The deck of an underwater robot is a 12.7 mm steel plate with a frame beneath it. This part is the frame's long edge, left and right.

1. The frame measures 1,292 x 1,060 mm outside. Its end members are 40 mm square and meet this part in 45 degree corners.
2. Measured from the rear outer corner, cross members butt against its inner face at 397 and 697 mm.
3. Posts on the plate stand at 627 and 1,252 mm, 45 mm inboard of this part's centre line. In craning, each may pull up with 7.5 kN.
4. Rubber tracks run 127 mm below the plate's underside.
5. It is under water and painted.
6. Sixty a year.

One post stands close to a cross member and the other close to an end member, so the edge bends little. The worse one pulls 70 mm from a support in a 300 mm span: 7.5 kN x 70 x 230 / 300 is 0.40 kN m. A 40 mm square tube with a 4 mm wall has about 5,500 mm³ of section modulus, which gives 73 MPa in S355.

Forty millimetres matches the end members and leaves 87 mm above the tracks. Box tube also has a flat top to weld along the plate.

The tube is sawn at 45 degrees at both ends, 1,292 mm on its outer side and 1,212 on its inner. The mitres close the tubes at the corners, so no caps are needed. It has no holes.

The part in build123d (millimetres):

```python
"""Deck side, drawn from the middle of its length and section; its outer side faces -y."""

from functools import cache
from build123d import *

DECK_X0 = -697
DECK_X1 = 595
TUBE = 40
DECK_WALL = 4
CUT = Mode.SUBTRACT
BOTH = (-1, 1)


def box_tube(w, h, wall, length, mitres=(), holes=(), d=0):
    """Along x, with length on its axis; a mitred end (-1 or 1) is longest on the -y side."""
    with BuildPart() as piece:
        with BuildSketch(Plane.YZ):
            RectangleRounded(w, h, 2 * wall)
            RectangleRounded(w - 2 * wall, h - 2 * wall, wall, mode=CUT)
        extrude(amount=length / 2 + w, both=True)
        for end in BOTH:
            split(bisect_by=Plane((end * length / 2, 0, 0), z_dir=(-end, -(end in mitres), 0)))
        if holes:
            with Locations(*((x, 0, 0) for x in holes)):
                Cylinder(d / 2, h, mode=CUT)
    return piece.part


DECK_L = DECK_X1 - DECK_X0
SIDE_L = DECK_L - TUBE


@cache
def make_deck_side():
    return box_tube(TUBE, TUBE, DECK_WALL, SIDE_L, BOTH)


result = make_deck_side()
```
